- Swings a gearmotor so that its pinion goes in and out of mesh with a gear.
- Datum: the pivot axis; x and y in mm, seen from the gear's side.
- Pivot: bronze hub, 11.04 mm spigot, pressed in.
- Gearmotor at (23.0, 7.3): 15.96 mm pilot. On a 13.5 mm radius about it, three M2.5 screws at -48, 72 and 192 degrees, and a 2 mm pin at 132 degrees.
- Solenoid's drive pin at (21.8, 39.6): 5.03 mm spigot, pressed in.
- Fixed post, 5 mm across, at (34.7, 27.1): stops the swing in mesh and 5.2 degrees clockwise of it.
- A 16 mm gear hub turns at (0.3, 32.6); keep clear.
- Room along the axis: 7.7 mm, between gear and gearmotor.
- Loads: teeth push the gearmotor away with 97 N, 22 mm from the pivot; the solenoid pulls up to 100 N.
- A light spring holds it released at 4 g, so keep it light.
- 300 a year.

Three things that set the depth of mesh meet in this piece: pivot, gearmotor pilot and stop. They are therefore bored in one set-up on the mill, in a laser-cut blank of 6061-T6 faced to 6 mm. That leaves 1.7 mm to the gear. Aluminium keeps the load on the release spring down.

The outline is a set of round lobes joined by straight tangents, with a hollow of 10.5 mm radius round the gear hub. This clears the hub by 2.5 mm in mesh, and the swing moves it further away.

The post runs in a curved slot 5.4 mm wide, centred on the pivot. Its ends are the two stops, so no separate stop has to be set. About 4 mm of metal stands outside it.

Pressed and piloted bores have a small lead-in on the side from which their part enters. The screw holes are 2.7 mm, since the pilot does the locating.

The model, in CadQuery:

```python
"""Rocker. The pivot lies at (-3.79, 143.44), not at the origin; x and y run as in the brief.

The back, at z = 0, carries the gearmotor; the front faces the gear.
"""

import cadquery as cq
from math import acos, asin, atan2, cos, degrees, dist, radians, sin


def polar(radius, angle, about=(0, 0)):
    return about[0] + radius * cos(radians(angle)), about[1] + radius * sin(radians(angle))


LEAD_IN = 0.3
CLEAR = {2: 2.2, 2.5: 2.7, 3: 3.4, 4: 4.5}  # screw size: clearance hole
LINE_X = -3.5
CAPSTAN_AT = (LINE_X, 176)  # the gear's axis, which the capstan shares
MODULE = 0.8
GEAR_TEETH = 60
PINION_TEETH = 25
MESH_ANGLE = -48  # from the capstan to the motor, through a tooth of the gear
MOTOR_AT = polar(MODULE * (GEAR_TEETH + PINION_TEETH) / 2, MESH_ANGLE, CAPSTAN_AT)
GEAR_HUB_D = 16
PIVOT_AT = polar(22, MESH_ANGLE - 90, polar(MODULE * GEAR_TEETH / 2, MESH_ANGLE, CAPSTAN_AT))
SWING = 5.2
ROCKER_T = 6
HUB_D = 12
HUB_SPIGOT_D = 11
GUIDE_R, GUIDE_ANGLE = 44, 38
GUIDE_AT = polar(GUIDE_R, GUIDE_ANGLE, PIVOT_AT)
GUIDE_NECK_D = 5
GUIDE_SLOT_W = 5.4
DRIVE_PIN_AT = (18, 183)
DRIVE_BODY_D = 7
DRIVE_SPIGOT_D = 5
THIRDS = (0, 120, 240)
GEARHEAD_D = 31.5
NOSE_PILOT_D = 16
TIE_D = 2.5
TIE_R = 13.5
RING_PIN_HOLE = 2.1
RING_PIN_ANGLE = 180


def lobed_outline(lobes):
    """Straight tangents round circles (centre, radius), anticlockwise; a negative radius is a hollow."""
    pairs = list(zip(lobes, lobes[1:] + lobes[:1]))
    normals = [degrees(atan2(b[1] - a[1], b[0] - a[0]) - acos((ra - rb) / dist(a, b))) for (a, ra), (b, rb) in pairs]
    outline = cq.Workplane("XY")
    for k, (a, ra) in enumerate(lobes):
        wrap = (normals[k] - normals[k - 1]) % 360 - (360 if ra < 0 else 0)
        start, middle, end = [polar(ra, normals[k - 1] + wrap * part, a) for part in (0, 0.5, 1)]
        outline = outline.lineTo(*start) if k else outline.moveTo(*start)
        outline = outline.threePointArc(middle, end)
    return outline.close()


TIE_SPOTS = [polar(TIE_R, MESH_ANGLE + angle, MOTOR_AT) for angle in THIRDS]
RING_PIN_AT = polar(TIE_R, MESH_ANGLE + RING_PIN_ANGLE, MOTOR_AT)
ROCKER_DRILLED = [(CLEAR[TIE_D], TIE_SPOTS), (RING_PIN_HOLE, [RING_PIN_AT])]
ROCKER_FITS = [(HUB_SPIGOT_D, PIVOT_AT, True), (NOSE_PILOT_D, MOTOR_AT, False), (DRIVE_SPIGOT_D, DRIVE_PIN_AT, False)]  # True: entered from the front


def guide_slot(width):
    """Its ends meet the guide post: one sets the depth of mesh, the other ends the release."""
    short = degrees(asin((GUIDE_SLOT_W - GUIDE_NECK_D) / 2 / GUIDE_R))
    first, last = GUIDE_ANGLE + short, GUIDE_ANGLE + SWING - short
    middle = (first + last) / 2
    inner, outer = GUIDE_R - width / 2, GUIDE_R + width / 2
    first_tip = polar(width / 2, first - 90, polar(GUIDE_R, first, PIVOT_AT))
    last_tip = polar(width / 2, last + 90, polar(GUIDE_R, last, PIVOT_AT))
    return (
        cq.Workplane("XY")
        .moveTo(*polar(outer, first, PIVOT_AT))
        .threePointArc(polar(outer, middle, PIVOT_AT), polar(outer, last, PIVOT_AT))
        .threePointArc(last_tip, polar(inner, last, PIVOT_AT))
        .threePointArc(polar(inner, middle, PIVOT_AT), polar(inner, first, PIVOT_AT))
        .threePointArc(first_tip, polar(outer, first, PIVOT_AT))
        .close()
    )


def rocker_outline():
    lobes = [(PIVOT_AT, HUB_D / 2 + 3.5), (MOTOR_AT, GEARHEAD_D / 2 + 1.5), (GUIDE_AT, GUIDE_SLOT_W / 2 + 4.5), (DRIVE_PIN_AT, DRIVE_BODY_D / 2 + 2.5), (CAPSTAN_AT, -GEAR_HUB_D / 2 - 2.5)]
    return lobed_outline(lobes)


rocker = rocker_outline().extrude(ROCKER_T).cut(guide_slot(GUIDE_SLOT_W).extrude(ROCKER_T))
for diameter, spot, from_front in ROCKER_FITS:
    rocker = (
        rocker.faces(">Z" if from_front else "<Z")
        .workplane(origin=(*spot, 0))
        .cskHole(diameter, diameter + 2 * LEAD_IN, 90)
    )
for diameter, spots in ROCKER_DRILLED:
    rocker = rocker.faces(">Z").workplane(origin=(0, 0, 0)).pushPoints(spots).hole(diameter)

result = rocker
```
